A robot arm stands on a round steel tube, 780 mm outside, between a foot plate and a top plate 504 mm apart. We need the stiffener that stands upright against the tube on each diagonal, 48 a year, where both plates end 690 mm from the tube's axis. Bolts hold both plates at 590 mm radius, 12° either side of the stiffener, and need room for a spanner; when the arm tips the seat with 90 kN m, each pair pulls or pushes with about 75 kN. A weld bead runs round the tube at each plate, all neighbours are S355, and the seat stands in wet dust within reach of people's hands.

The bolts pull 187 mm outside the tube, so the plates would bend there without a web between them. I cut it from 20 mm S355 plate, which welds to its neighbours. It reaches 610 mm from the axis at the foot and 680 mm at the top, past the bolts' 577 mm along the diagonal, and leaves 10 mm of top plate for a weld round its end. The bolts' centres stand 113 mm from its faces.

Both inner corners are sniped by 25 mm, so that the piece clears the tube's weld beads. That leaves 195 mm at the foot. If the gusset took the whole 75 kN alone, pull and bending would add up to 19 + 38 = 57 MPa there, well under the yield point.

Plasma cutting gives the outline in one pass with no tooling. The free outer edge gets a 1 mm chamfer on both sides, for hands and for paint. The welded edges and the snipes stay square.

The model, in FreeCAD:

```python
"""Seat gusset, lying flat: x runs outward from the tube's axis, y upward from the foot plate, z through the thickness."""

import FreeCAD as App
import Part
from FreeCAD import Vector

SEAT_HEIGHT = 560
EDGE_BREAK = 1
SEAT_TOP = 36
SEAT_FOOT = 20
DRUM_D = 780
GUSSET_THICK = 20
GUSSET_TOP_R = 680
GUSSET_FOOT_R = 610


def gusset_edge():
    """The free edge, from the foot up."""
    height = SEAT_HEIGHT - SEAT_TOP - SEAT_FOOT
    return [(GUSSET_FOOT_R, 0), (GUSSET_TOP_R, height - 130), (GUSSET_TOP_R, height)]


def gusset_face():
    height, root, snipe = gusset_edge()[-1][1], DRUM_D / 2, 25
    points = [(root + snipe, 0), *gusset_edge(), (root + snipe, height), (root, height - snipe), (root, snipe)]
    return Part.Face(Part.makePolygon([Vector(x, y, 0) for x, y in points + points[:1]]))


part = gusset_face().extrude(Vector(0, 0, GUSSET_THICK))
free_edges = [e for e in part.Edges if e.BoundBox.ZLength < 0.01 and e.CenterOfMass.x > GUSSET_FOOT_R]
part = part.makeChamfer(EDGE_BREAK, free_edges)

result = part
Part.show(result)
```
